In a flooded thruster motor, the magnet ring turns outside the stator. This part joins ring, shaft and propeller. z runs aft along the shaft.

- Magnet ring: 37 mm outside, 34 mm bore, rear end at z 34; bonded on. The magnets' air gap is 0.5 mm, so ring and shaft must be concentric.
- Stator ends at z 28.
- Shaft: 5 mm ground pin, its end at z 38.
- Aft bush: flange 11 mm across, rear face at z 30. Thrust ahead, up to 39 N, has to reach this flange, with 0.2 mm of end play. Thrust astern goes through the shaft.
- Propeller: flat face at z 38, two M3 screws 11 mm either side of the shaft, 5 mm of thread available.
- Torque: 0.5 N m peak at 3,300 rpm.
- Always in lake water. 20 a year.

Concentricity decides the process. The spigot for the ring and the seat for the shaft are turned in one chucking, so they share an axis. I choose 316 stainless because the part stays wet and rubs on a water-lubricated bush.

The spigot is 33.92 mm across and 3 mm long, which leaves a thin glue film in the ring; a 37 mm rim behind it stops the ring at z 34. The torque is 29 N at that radius, about 0.1 MPa in the glue. It passes straight on to the propeller's screws, so the shaft doesn't carry it.

The 4.98 mm bore is pressed onto the pin over about 7 mm and holds the thrust astern. In front, an 11 mm boss ends at z 30.2 and bears on the bush's flange going ahead. Round it the face steps back to z 31, 3 mm clear of the stator. Two M3 threads go right through.

The model, in CadQuery:

```python
"""Rotor bell."""

import cadquery as cq

PORT, STARBOARD = 1, -1
SIDES = (PORT, STARBOARD)
TUBE_Z = 29
ROTOR_D = 37
ROTOR_BORE = 34
ROTOR_Z = 9
ROTOR_L = 25
SHAFT_D = 5
BELL_Z = 38
END_PLAY = 0.2
BUSH_FLANGE = 1
BELL_FRONT, BELL_BOSS_D, BELL_SPIGOT_L = TUBE_Z + BUSH_FLANGE + END_PLAY, 11, 3
BELL_BORE, BELL_SPIGOT_D = SHAFT_D - 0.02, ROTOR_BORE - 0.08  # pressed on the shaft; bonded in the magnet ring
PROP_SCREW_R = 11

back = ROTOR_Z + ROTOR_L
bore, boss, spigot, rim, step = BELL_BORE / 2, BELL_BOSS_D / 2, BELL_SPIGOT_D / 2, ROTOR_D / 2, back - BELL_SPIGOT_L
bell = (
    cq.Workplane("XZ")
    .polyline([
        (bore, BELL_FRONT + 0.3), (bore + 0.3, BELL_FRONT), (boss, BELL_FRONT), (boss, step),
        (spigot - 0.4, step), (spigot, step + 0.4), (spigot, back), (rim, back),
        (rim, BELL_Z - 0.5), (rim - 0.5, BELL_Z), (bore, BELL_Z),
    ])
    .close()
    .revolve(360, (0, 0, 0), (0, 1, 0))
    .faces(">Z")
    .workplane(origin=(0, 0, BELL_Z))
    .pushPoints([(0, s * PROP_SCREW_R) for s in SIDES])
    .hole(3)
)

result = bell
```
